This is the fixed lower skin at the front of a robotic lawn mower, 20,000 a year. It covers the chassis from the wheels to the nose and carries the nose covers. All positions are from the ground under the middle of the rear axle, x forward, z up, in mm.

Six chassis towers end at z = 94, at (132, ±146), (178, ±152) and (278, ±126); 4.2 mm screws come up through them, 9.6 mm proud. Four lugs of the nose covers rest at z = 121 and take 2.9 mm screws at (289, ±48.5) and (277, ±90). Below, a bumper with its top at z = 86, and a hump to 91.5 within 50 mm of the middle, slides back by 12. Its two ends start at about x = 177; up to x = 194 they stay within 169 mm of the middle, so that they can slide inside the skirts. Tyres of radius 84 turn about z = 84. A chassis lid 227 wide, notched to 209.6 between x = 197.5 and 232, must lift out upward. The upper shell's front edge comes down to z = 112.6. Expect sun, rain and garden knocks.

The piece is all surface and sees sun every day, so I mould it in black ASA with a 3.6 mm wall. The flanks lean by 1 degree for the mould. Long folds inside get a 3 mm radius, because a sharp corner there is where a knock would start a crack.

The deck has a large opening, drawn 245 mm wide. Beside the lid the part's sides lean in as they rise, to 3.7 mm from the lid at their top edge. Their front walls reach further in and pass through the lid's notches with 1.3 mm to spare on each side, so the lid lifts out with this part in place. The mould's core can rise through the same hole. The deck ends at z = 112, 0.6 mm under the shell.

Over the bumper the skirts stop at z = 87, 1 mm above it, with a notch over its hump, so the bumper slides freely underneath. Behind x = 180 the skirts hang down to z = 39, outside the bumper's ends. The front of each wheel arch stands 23 mm ahead of the tyre, which leaves room for wet grass. Six bosses meet the towers, with holes at least 10.2 mm deep for the screws. A raised plinth brings four smaller bosses up to the nose lugs.

The model, in build123d:

```python
"""Lower body."""

import math
from functools import cache
from build123d import *

SIDES = (1, -1)  # left, right
CUT, KEEP = Mode.SUBTRACT, Mode.INTERSECT


def pairs(*spots):
    """Each spot on the left, and its twin on the right."""
    return [(x, s * y, *rest) for x, y, *rest in spots for s in SIDES]


pilot = 3.3
boss_d = 8.4
small_pilot = 2.3
small_boss_d = 6
small_bite = 9
blend = 0.5  # the radius in a moulding's inside corners, as a share of its wall
wall = 3.6
cove_r = 3  # inside the folds of the skin
body_half, skirt_z, shoulder_z, deck_z, belt_z = 173, 39, 96, 112, 140
body_plan = [(354, 0, 900), (350, 96, 60), (272, body_half, 95), (-69, body_half, 5), (-71, 126, 20), (-84, 96, 25)]  # at the shoulder
deck_plan = [(326, 0, 600), (322, 72, 30), (262, 134, 60), (-30, 136, 4), (-33, 110, 10), (-45, 90, 15)]  # where the deck meets nose and cheeks
roof_rows = {  # x: control points (y, z) of the half section, from the crown outward
    -100: [(0, 160), (45, 158), (78, 153), (95, 152), (112, 152), (140, 148), (195, 138)],
    -50: [(0, 177), (45, 176), (78, 169), (95, 171), (112, 182), (140, 177), (195, 170)],
    0: [(0, 187), (45, 186), (78, 181), (95, 183), (112, 190), (140, 187), (195, 182)],
    50: [(0, 194), (45, 193), (78, 189), (95, 188), (112, 189), (140, 183), (195, 171)],
    100: [(0, 198), (45, 197), (78, 194), (97, 190), (120, 183), (150, 172), (198, 140)],
    150: [(0, 201), (45, 200), (78, 197), (99, 191), (125, 180), (150, 150), (190, 95)],
    200: [(0, 201), (45, 200), (78, 197), (100, 189), (122, 172), (136, 140), (160, 95)],
    250: [(0, 195), (45, 194), (76, 190), (100, 180), (119, 168), (125, 138), (141, 95)],
    300: [(0, 183), (42, 182), (72, 177), (97, 167), (114, 159), (115, 134), (124, 95)],
    350: [(0, 165), (40, 164), (66, 161), (88, 155), (104, 149), (104, 127), (110, 95)],
}
waist_rows = [  # the hollow in each flank, from below: on the wheel arch, at its root, in the front corner, past the cheek
    [(152, 195, 85), (158, 150, 85), (206, 136, 85), (290, 186, 85)],
    [(114, 195, 108), (138, 131, 113), (204, 120, 113), (290, 168, 113)],
    [(89, 195, 139), (117, 114, 140), (202, 108, 140), (290, 152, 140)],
    [(63, 195, 161), (98, 101, 163), (202, 99, 163), (290, 141, 163)],
    [(31, 195, 178), (77, 91, 182), (203, 91, 182), (290, 135, 182)],
    [(-5, 195, 193), (50, 84, 197), (204, 84, 197), (290, 130, 197)],
    [(-40, 195, 210), (20, 78, 210), (205, 78, 210), (290, 125, 210)],
]
waist_root, waist_corner = 48, 18  # lengths of the two blends
pod_rows = [(90, 244, 181), (deck_z, 228, 152), (belt_z, 206, 122), (168, 194, 92)]  # side pod: z, front, half width
pod_r = 12
arch_x, arch_z, arch_r, well_y = 3, 73, 104.5, 128
plinth_plan = [(328.5, 0, 480), (323, 69, 30), (270, 121, 2), (236, 121, 0)]
nose_z = 121  # underside of the nose pieces
scoop_z = 100
scoop_back = 299
scoop_floor = [(372, 0, 0), (372, 38, 0), (scoop_back + 5, 62, 8)]
scoop_rim = [(372, 0, 0), (372, 52, 0), (scoop_back, 82, 8)]
deck_opening = [(292, 0, 0), (292, 26, 4), (284, 34, 4), (284, 62, 12), (268, 84, 12), (263, 116, 6), (214, 122, 30), (0, 122, 0)]
fascia_screws, surround_screws = pairs((289, 48.5)), pairs((277, 90))
bumper_rear = 180
floor_z = 87
body_screws, body_seat_z = pairs((132, 146), (178, 152), (278, 126)), 94


def tan(degrees):
    return math.tan(math.radians(degrees))


def both(half):
    """A whole outline from its left half."""
    return [c for c in half if c[1] or c[2]] + [(x, -y, r) for x, y, r in reversed(half) if y]


def rect(x0, x1, y0, y1, r=0):
    x0, x1, y0, y1 = *sorted((x0, x1)), *sorted((y0, y1))
    return [(x1, y0, r), (x1, y1, r), (x0, y1, r), (x0, y0, r)]


def turns(corners):
    """Each corner with its radius and the directions that lead in and out."""
    points = [Vector(c[0], c[1]) for c in corners]
    for k, (p, c) in enumerate(zip(points, corners)):
        yield p, c[2] if len(c) > 2 else 0, (p - points[k - 1]).normalized(), (points[(k + 1) % len(points)] - p).normalized()


def inset(corners, d):
    """An outline moved inward by d."""
    hand, out = math.copysign(1, sum(a[0] * b[1] - a[1] * b[0] for a, b in zip(corners, corners[1:] + corners[:1]))), []
    for p, r, a, b in turns(corners):
        q = p + Vector(0, 0, hand).cross(a + b) * (d / (1 + a.dot(b)))
        out.append((q.X, q.Y, r and max(r - math.copysign(1, hand * a.cross(b).Z) * d, 0.3)))
    return out


def outline(corners, z=0):
    """A closed wire with rounded corners."""
    spans, edges, up = [], [], Vector(0, 0, z)
    for p, r, a, b in turns(corners):
        half = math.radians(a.get_angle(b)) / 2
        spans.append((p + up - a * r * math.tan(half), [p + up + (b - a).normalized() * r * (1 / math.cos(half) - 1)] if r else [], p + up + b * r * math.tan(half), b))
    for (start, middle, end, way), following in zip(spans, spans[1:] + spans[:1]):
        assert (following[0] - end).dot(way) > 0.01, f"corner radii overlap at {end}"
        edges += [Edge.make_three_point_arc(start, m, end) for m in middle] + [Edge.make_line(end, following[0])]
    return Wire(edges)


def stack(*levels):
    """Straight walls through outlines (corners, z)."""
    return Solid.make_loft([outline(corners, z) for corners, z in levels], ruled=True)


def drafted(corners, z0, z1, draft=1.0):
    """An outline at z0, drawn to z1 with its walls leaning in by the draft."""
    if not draft:
        return Solid.extrude(Face(outline(corners, z0)), (0, 0, z1 - z0))
    return stack((corners, z0), (inset(corners, abs(z1 - z0) * tan(draft)), z1))


def across(profile, y0=-260, y1=260):
    """A side profile (x, z, radius) drawn from y0 to y1."""
    return Plane.XZ * drafted(profile, -y0, -y1, 0)


def along(profile, x0, x1, draft=0.0):
    """A front profile (y, z, radius) drawn from x0 to x1."""
    return Plane.YZ * drafted(profile, x0, x1, draft)


def turned(*profile):
    """A profile (r, z, radius) revolved about Z."""
    return Solid.revolve(Plane.XZ * Face(outline(list(profile))), 360, Axis.Z)


def post(d, z0, z1, draft=1.0):
    """A round post, d across at z0, that narrows toward z1."""
    return turned((0, z0), (d / 2, z0), (d / 2 - abs(z1 - z0) * tan(draft), z1), (0, z1))


def boss(d, tip, root):
    """A boss, d across at its tip."""
    return post(d, tip, root, -1)


def pilot_hole(d, mouth, end):
    """A cored hole for a thread-forming screw, with its lead-in."""
    way = math.copysign(1, end - mouth)
    return turned((0, mouth - way), (d / 2 + 0.4, mouth - way), (d / 2 + 0.4, mouth), (d / 2, mouth + 0.6 * way), (d / 2 - min(abs(end - mouth) * tan(0.6), 0.4), end), (0, end))


def edges_at(shape, level, axis=Axis.Z):
    """The edges that lie at one level along the axis."""
    return [e for e in shape.edges() if all(abs((e @ t).dot(axis.direction) - level) < 0.01 for t in (0, 0.3, 0.7, 1))]


def creases(shape, inside, where=lambda middle: True, least=20):
    """The sharp edges of a solid, its inside corners or its outside ones, picked by their middles."""
    normals = {}
    for face in shape.faces():
        for edge in face.edges():
            if where(edge @ 0.5):
                normals.setdefault(edge, []).append(face.normal_at(edge @ 0.5))
    return [e for e, n in normals.items() if n[0].get_angle(n[-1]) > least and shape.is_inside(e @ 0.5 + (n[0] - n[-1]) * 0.1) == inside]


def cove(room, edge, radius):
    """A fillet between two free-form faces. It is let into both, and runs out at its ends and where the fold is flat."""
    faces, count, sections = [face for face in room.faces() if edge in face.edges()], max(math.ceil(edge.length / 4), 10), []
    for k in range(count + 1):
        point = edge @ (k / count)
        a, b = (face.normal_at(point) for face in faces)
        r, mitre = radius if 0 < k < count and a.get_angle(b) > 35 else radius / 8, (a + b) / (1 + a.dot(b))
        centre = point - mitre * (r - 0.1)
        back = [centre + b * r, centre + b * (r + 1), point + mitre, centre + a * (r + 1), centre + a * r]
        sections.append(Wire([Edge.make_three_point_arc(back[-1], centre + mitre.normalized() * r, back[0]), *map(Edge.make_line, back, back[1:])]))
    return Solid.make_loft(sections)


def coved(room, where, radius=cove_r):
    """The room inside a moulding, with its long folds rounded."""
    with BuildPart() as p:
        add(room)
        add([cove(room, edge, radius) for edge in creases(room, False, where, 40) if edge.length > 5 * radius], mode=CUT)
    return p.part


def at(spots, *shapes):
    """Copies of the shapes at each spot."""
    return [Pos(*spot) * shape for spot in spots for shape in shapes]


def twins(*shapes):
    return [*shapes, *(shape.mirror(Plane.XZ) for shape in shapes)]


def sunk(net, depth, fixed):
    """A net of control points moved by depth along its normals; its first and last rows stay square to the axis `fixed`."""
    def way(line, k):
        steps = [(line[i + 1] - line[i]).normalized() for i in (k - 1, k) if 0 <= i < len(line) - 1]
        return (steps[0] + steps[-1]) / 2

    out = []
    for i, row in enumerate(net):
        out.append([])
        for j, p in enumerate(row):
            u, v = way([r[j] for r in net], i), way(row, j)
            n = u.cross(v).normalized()
            n *= math.copysign(1, n.Z)
            if i in (0, len(net) - 1):
                n = (n - fixed * n.dot(fixed)) / (1 - n.dot(fixed) ** 2)
            out[-1].append(p - n * depth / math.sqrt(v.length))
    return out


def faired(points, degree, *back):
    """A smooth curve on control points, closed by straight lines through `back`."""
    spans = len(points) - degree
    ends = [points[-1], *back, points[0]]
    curve = Edge.make_bspline(points, [0] * degree + list(range(spans + 1)) + [spans] * degree, degree)
    return Wire([curve, *(Edge.make_line(a, b) for a, b in zip(ends, ends[1:]))])


@cache
def roof(depth):
    """Roof, hood, cheeks and the tops of the wheel arches."""
    net = [[Vector(x, -y, z) for y, z in row[:0:-1]] + [Vector(x, y, z) for y, z in row] for x, row in roof_rows.items()]
    return Solid.make_loft([faired(row, 3, Vector(row[0].X, row[-1].Y, 20), Vector(row[0].X, row[0].Y, 20)) for row in sunk(net, depth, Vector(1, 0, 0))])


def height(shape, x, y):
    """The highest point of a shape over (x, y)."""
    return round(max(point.Z for point, _ in shape.find_intersection_points(Axis((x, y, 0), (0, 0, 1)))), 1)


@cache
def waists(depth):
    rings = []
    for a, b, c, e in sunk([[Vector(p) for p in row] for row in waist_rows], depth, Vector(0, 0, 1)):
        near = lambda p, q, d: p + (q - p).normalized() * min(d, 0.45 * (q - p).length)
        points = [a, near(b, a, waist_root), b, near(b, c, waist_root), near(c, b, waist_corner), c, near(c, e, waist_corner), e]
        rings.append(faired(points, 2, Vector(e.X, 230, e.Z), Vector(a.X, 230, a.Z)))
    return twins(Solid.make_loft(rings))


@cache
def flanks(depth):
    """The upright wall all round."""
    return Solid.extrude_taper(Face(outline(inset(both(body_plan), depth - (shoulder_z - 25) * tan(1)), 25)), (0, 0, 190), 1)


def pod(depth):
    return stack(*((rect(70, x - 0.8 * depth, 0.72 * depth - y, y - 0.72 * depth, pod_r - depth / 2), z - 0.66 * depth) for z, x, y in pod_rows))


@cache
def skin(depth):
    with BuildPart() as p:
        add(roof(depth))
        add(waists(depth), mode=CUT)
        add(pod(depth))
        add(flanks(depth), mode=KEEP)
    return p.part


def arches(grow=0.0):
    """The wheel arches, open below."""
    r = arch_r + grow
    with BuildPart() as p:
        with BuildSketch(Plane.XZ):
            with BuildLine():
                bow = CenterArc((arch_x, arch_z), r, 3, 174)
                Polyline(bow @ 1, (arch_x - r - 4, 0), (arch_x + r + 4, 0), bow @ 0)
            make_face()
        extrude(amount=-260)
        add(along([(well_y - 8 - grow, -5), (270, -5), (270, 200), (well_y + 3 - grow, 200)], -200, 200), mode=KEEP)
    return twins(p.part)


def scoop(depth):
    """The hollow in the deck under the nose."""
    hollow = stack((inset(both(scoop_floor), -depth), scoop_z - depth), (inset(both(scoop_rim), -depth), nose_z + 1))
    return hollow.fillet(blend * wall + depth, [e for e in edges_at(hollow, scoop_z - depth) if e.center().X < 360])


@cache
def lower_form(depth):
    """The lower body as a solid: deck, side pods, the fronts of the wheel arches and the plinth of the nose."""
    plan, top = both(body_plan), both(deck_plan)
    low = [(x + 0.3 * (x - u), y + 0.3 * (y - v), r) for (x, y, r), (u, v, _) in zip(plan, top)]
    drop = 1.06 * depth
    with BuildPart() as deck:
        add(flanks(depth))
        add(stack((low, 10), (low, shoulder_z - 0.3 * (deck_z - shoulder_z) - drop), (top, deck_z - drop)), mode=KEEP)
        fillet([e for e in deck.edges() if all(80 < v.Z < deck_z - drop - 2 for v in e.vertices())], max(5 - depth, 1.5))
    with BuildPart() as p:
        add(skin(depth))
        add(across(rect(60, 172, 20, 150)), mode=KEEP)
        add(pod(depth) & flanks(depth))
        add(deck.part)
        add(drafted(inset(both(plinth_plan), depth), deck_z - 10, nose_z - depth, 2))
        add(scoop(depth), mode=CUT)
    return p.part


def over_bumper(grow=0.0):
    """What the lower body leaves free below: its skirts end at the bumper, and a notch clears the bumper's hump."""
    return [across(inset([(-200, 0), (500, 0), (500, floor_z), (bumper_rear + 1, floor_z), (bumper_rear - 1, skirt_z), (-200, skirt_z)], -grow)),
            along(inset([(-62, 80), (62, 80), (44, 92.5), (-44, 92.5)], -grow), 336, 500)]


def lower_opening(grow=0.0):
    wide = inset(both(deck_opening), -grow)
    return stack((inset(wide, -1.5), 94), (wide, nose_z + 0.5), ([(x, y * 0.86, r) for x, y, r in wide], belt_z + 1))


with BuildPart() as room:
    add(coved(lower_form(wall), lambda m: (abs(m.Y) > 160 and floor_z < m.Z < belt_z) or (m.X > 250 and m.Z > deck_z)))  # along the flanks and under the plinth
    add(at(body_screws, boss(boss_d, body_seat_z, 125)), mode=CUT)
    add(at(fascia_screws + surround_screws, boss(small_boss_d, nose_z - small_bite - 1.5, nose_z)), mode=CUT)
with BuildPart() as p:
    add(lower_form(0))
    add(room.part, mode=CUT)
    add(across(rect(-200, 500, belt_z - 0.3, 220)), mode=CUT)
    add(arches() + [across([(-200, 0), (arch_x + arch_r - 2, 0), (arch_x + arch_r - 8, 200), (-200, 200)], -well_y - 2, well_y + 2)], mode=CUT)
    add(over_bumper(), mode=CUT)
    add(lower_opening(), mode=CUT)
    add([Pos(x, y) * pilot_hole(pilot, body_seat_z, max(height(lower_form(0), x, y) - wall - 1, body_seat_z + 10.2)) for x, y in body_screws], mode=CUT)
    add(at(fascia_screws + surround_screws, pilot_hole(small_pilot, nose_z, nose_z - small_bite)), mode=CUT)

result = p.part
```
